Two small servo motors in a robot's forearm each drive a toothed belt, and each needs a mount that lets it slide 2 mm either way along the belt to tension it; that makes 800 mounts a year. The motor has a 40 mm square flange, a 30 mm pilot 2.5 mm high and holes for M3 screws on a 46 mm circle at 45°, and its pulley begins 5.3 mm from the flange face. From the motor's axis, the forearm's flat pad reaches 28 mm one way and 34 mm the other along the belt and 40 mm to each side across it, with a 48 mm wide slot for the motor's body along the middle and M4 threads 14 mm along and 32 mm across; the belt pulls with up to 150 N.

The motor hangs in the slot and the mount bridges it, so a flat plate is enough. I laser-cut it from 4.76 mm S235: it fits under the pulley with 0.5 mm to spare and gives M3 threads nine turns, which the same thickness of aluminium would hold less well.

The plate is 48 × 78 mm. Its long way spans the 48 mm slot and rests 15 mm on each side. Along the belt it still lies on the pad at both ends of its travel.

Four slots, 4.8 mm wide and 8.8 mm long, sit over the M4 threads and give the 2 mm each way. The motor's pilot sits in a 30.3 mm hole. Four M4 screws clamp far harder than the 150 N of belt pull, so friction holds the setting.

CAD program (CadQuery, mm):

```python
"""Wrist motor plate."""

import cadquery as cq

PLATE_T = 4.76
PLATE_SIZE = (48, 78)
CORNER_R = 8

# motor face
PILOT = 30
PCD = 46
SCREW = 3

# The slots let the motor slide to tension its belt.
WRIST_SLOTS = [(14, 32), (-14, 32), (-14, -32), (14, -32)]
SLOT_WIDTH = 4.8
SLOT_TRAVEL = 4

result = (
    cq.Workplane("XY")
    .rect(*PLATE_SIZE)
    .extrude(PLATE_T)
    .edges("|Z")
    .fillet(CORNER_R)
)

# motor pilot
result = result.cut(cq.Workplane("XY").circle((PILOT + 0.3) / 2).extrude(PLATE_T))

# belt tension slots
result = result.cut(
    cq.Workplane("XY")
    .pushPoints(WRIST_SLOTS)
    .slot2D(SLOT_TRAVEL + SLOT_WIDTH, SLOT_WIDTH)
    .extrude(PLATE_T)
)

# motor screws
result = result.cut(
    cq.Workplane("XY")
    .polarArray(PCD / 2, 45, 360, 4)
    .circle(SCREW / 2)
    .extrude(PLATE_T)
)
```
